When a user unscrews the cushion needle of an air cylinder too far, this part has to stop it, and 0.5 N m on the needle's M5 thread pushes with about 500 N. It closes a hole in an aluminium cap that is tapped M10 x 0.5 for 3.2 mm below the port face and has a ledge 4 mm down, 9.5 mm wide outside and 7.6 mm inside, with the needle's 6.9 mm head beneath. A 2.5 mm hexagon key must reach the needle through it and turn freely, nothing may stand above the port face, and a workshop must be able to take it out with an ordinary key. Yearly need: 6,000, indoors in card dust.

The ledge and the port face settle the thickness: 4 mm, so that it lies flush when screwed down. The foot is plain and 9.3 mm across, because the tap can't cut down to the ledge. The upper 2.4 mm are threaded. Against 500 N the thread's shear stress is about 500 / (π × 9.7 × 2.1 / 2) = 16 MPa, which brass takes easily. The needle's head also drags this part round in the direction that loosens it, with at most the user's 0.5 N m. So it is screwed down to 2 N m with medium thread locker, which a 3 mm key still undoes. At a friction of 0.15 this tightening alone pulls on the thread with about 1,300 N. With the needle's 500 N on top, the shear stress is at most 1,800 / (π × 9.7 × 2.1 / 2) = 56 MPa, which brass still takes.

One hole does two jobs. It is a hexagon 3.05 mm across flats, for a 3 mm key that removes the part. The needle's 2.5 mm key measures 2.9 mm over its corners, so it turns freely inside. Above the hexagon lies a round mouth, 3.6 mm wide and 1 mm deep, which guides either key in.

C360 brass turns and broaches cleanly at this size. It is turned and threaded from bar, tumbled and nickel plated.

CAD program (CadQuery, mm):

```python
"""Needle retainer. A screwed plug that stops the needle; its hexagon lies under a round mouth."""

import math

import cadquery as cq

EDGE = 0.3
RIM_EDGE = 0.2
RETAINER_D, KEY_HOLE = 10, 3.6
RETAINER_LENGTH = 4
RETAINER_THREAD, RETAINER_FOOT_D = 2.4, 9.3  # its plain foot is screwed down on the cap's ledge
RETAINER_AF, KEY_HOLE_DEPTH = 3.05, 1  # for a 3 mm key; the needle's key turns freely in it


def half_section(*points):
    """A round piece's half section through (diameter, z) points, to be revolved about z."""
    return cq.Workplane("XZ").polyline([(d / 2, z) for d, z in points]).close()


def retainer_profile():
    """From the foot, at z = 0 on the cap's ledge, up to the top, which lies flush with the port face."""
    crest = RETAINER_LENGTH - RETAINER_THREAD
    return [
        (RETAINER_FOOT_D, 0),
        (RETAINER_FOOT_D, crest - (RETAINER_D - RETAINER_FOOT_D) / 2),
        (RETAINER_D, crest),
        (RETAINER_D, RETAINER_LENGTH - EDGE),
        (RETAINER_D - 2 * EDGE, RETAINER_LENGTH),
    ]


hexagon = cq.Workplane("XY").polygon(6, RETAINER_AF / math.cos(math.pi / 6)).extrude(RETAINER_LENGTH)

retainer = (
    half_section((0, 0), *retainer_profile(), (0, RETAINER_LENGTH))
    .revolve(360, (0, 0, 0), (0, 1, 0))
    .faces(">Z")
    .workplane(origin=(0, 0, RETAINER_LENGTH))
    .cskHole(KEY_HOLE, KEY_HOLE + 2 * RIM_EDGE, 90, depth=KEY_HOLE_DEPTH)
    .cut(hexagon)
)

result = retainer
```
